Joining a folding screen's housing to its right-hand friction hinge, this part turns with the screen and takes up to 10.5 N m when the open screen is pushed back. From the hinge axis, at the face where a 16 mm friction washer bears, with x outward and the screen lying shut, it mates with a bolt neck of 8 mm with flats 6 apart, which it must turn, and an M4 stop screw at y = 13 that takes 800 N; the housing's 1 mm front sheet lies at z = −9.5 with M4 weld studs at x = 16, y = −66 and −22 (flanges 5.5 × 1 mm), its side wall at x = 53.75 has M3 screws at y = −76 and −20, z = 4, and its cover is at z = 9.5. Dry indoor use; 3,000 a year.

Bolted only to the 1 mm front sheet, the hinge would bend it. The leaf is therefore a channel that reaches across to the housing's side wall, which stands on edge to the torque.

- **Channel:** 53.5 mm wide, 0.25 short of the side wall, and 18.5 mm high, so it clears the cover by 0.5. The two wall screws are 56 mm apart; alone they would see 10.5 N m / 56 mm = 190 N.
- **Material:** 2.5 mm C45, hardened so that the bolt's flats do not work their hole wide.
- **Bolt hole:** follows the flatted neck with 0.15 mm of play, so the leaf turns the bolt.
- **Head:** 8 mm radius, as large as the washer. A lobe carries the stop screw, with 4.4 mm of steel round its hole.
- **Foot:** countersunk to 8 mm underneath, so that it lies flat over the studs' flanges.

It is laser-cut and bent. Holes are drilled, tapped and countersunk before hardening, then it is nickel-plated.

The part in FreeCAD (millimetres):

```python
"""Hinge leaf right."""

import math

import FreeCAD as App
import Part
from FreeCAD import Vector

T = 1.0  # housings: thickness
FIT = 0.25  # between walls that are screwed together; the coat takes half of it
M3 = 3
M4_CLEAR = 4.5
WELD_SINK = 8
LID_X = 217
LID_H = 21
FACE_Z = -LID_H / 2
INSIDE_Z = FACE_Z + T
HINGE_X, HINGE_T, HINGE_R, HINGE_HEAD, WASHER_T = 158.25, 2.5, 4, 8, 1.5
LEAF_X = HINGE_X + HINGE_T + WASHER_T
PIVOT_D = 8
PIVOT_FLATS = 6
FLATS_PLAY = 0.15
STOP_R = 13
STOP_HOLE = 4.2
LEAF_Y, LEAF_TOP, LEAF_STUDS = (-84, -12), 9, [(16, -66), (16, -22)]
LEAF_W, LEAF_SCREWS_Y, LEAF_SCREW_Z = LID_X - T - FIT - LEAF_X, (-76, -20), 4  # the lid's side wall takes the torque

t, (top, foot), root = HINGE_T, LEAF_Y, INSIDE_Z + HINGE_T + HINGE_R
bend = t + HINGE_R
X = Vector(1, 0, 0)


def line(x1, z1, x2, z2):
    return Part.LineSegment(Vector(x1, foot, z1), Vector(x2, foot, z2)).toShape()


def arc(x1, z1, x2, z2, center_x, side, radius):
    """A bend around (center_x, root), on the left (side -1) or the right (side 1)."""
    d = radius * math.sqrt(0.5)
    middle = Vector(center_x + side * d, foot, root - d)
    return Part.Arc(Vector(x1, foot, z1), middle, Vector(x2, foot, z2)).toShape()


# The folded channel
profile = Part.Wire([
    line(0, LEAF_TOP, 0, root),
    arc(0, root, bend, INSIDE_Z, bend, -1, bend),
    line(bend, INSIDE_Z, LEAF_W - bend, INSIDE_Z),
    arc(LEAF_W - bend, INSIDE_Z, LEAF_W, root, LEAF_W - bend, 1, bend),
    line(LEAF_W, root, LEAF_W, LEAF_TOP),
    line(LEAF_W, LEAF_TOP, LEAF_W - t, LEAF_TOP),
    line(LEAF_W - t, LEAF_TOP, LEAF_W - t, root),
    arc(LEAF_W - t, root, LEAF_W - bend, INSIDE_Z + t, LEAF_W - bend, 1, HINGE_R),
    line(LEAF_W - bend, INSIDE_Z + t, bend, INSIDE_Z + t),
    arc(bend, INSIDE_Z + t, t, root, bend, -1, HINGE_R),
    line(t, root, t, LEAF_TOP),
    line(t, LEAF_TOP, 0, LEAF_TOP),
])
channel = Part.Face(profile).extrude(Vector(0, top - foot, 0))

# The section of the hinge bolt's neck
flats = PIVOT_FLATS + FLATS_PLAY
neck = Part.makeCylinder((PIVOT_D + FLATS_PLAY) / 2, t, Vector(0, 0, 0), X).common(
    Part.makeBox(t, flats, 2 * PIVOT_D, Vector(0, -flats / 2, -PIVOT_D))
)

# The hinge arm with its head and stop
outline = [(foot, root), (0, root), (0, HINGE_HEAD), (foot, LEAF_TOP), (foot, root)]
arm = Part.Face(Part.makePolygon([Vector(0, y, z) for y, z in outline])).extrude(Vector(t, 0, 0))
head = Part.makeCylinder(HINGE_HEAD, t, Vector(0, 0, 0), X)
stop = Part.makeBox(t, STOP_R, STOP_R, Vector(0, 0, -STOP_R / 2))
stop_end = Part.makeCylinder(STOP_R / 2, t, Vector(0, STOP_R, 0), X)
stop_hole = Part.makeCylinder(STOP_HOLE / 2, t, Vector(0, STOP_R, 0), X)

leaf = channel.multiFuse([arm, head, stop, stop_end]).removeSplitter()
leaf = leaf.cut(neck).cut(stop_hole)

# Countersunk holes for the weld studs, from below
for x, y in LEAF_STUDS:
    base = Vector(x, y, INSIDE_Z)
    leaf = leaf.cut(Part.makeCylinder(M4_CLEAR / 2, t, base))
    leaf = leaf.cut(Part.makeCone(WELD_SINK / 2, 0, WELD_SINK / 2, base))

# Screw holes in the side wall
for y in LEAF_SCREWS_Y:
    leaf = leaf.cut(Part.makeCylinder(M3 / 2, t, Vector(LEAF_W - t, y, LEAF_SCREW_Z), X))

result = leaf.removeSplitter()
Part.show(result)
```
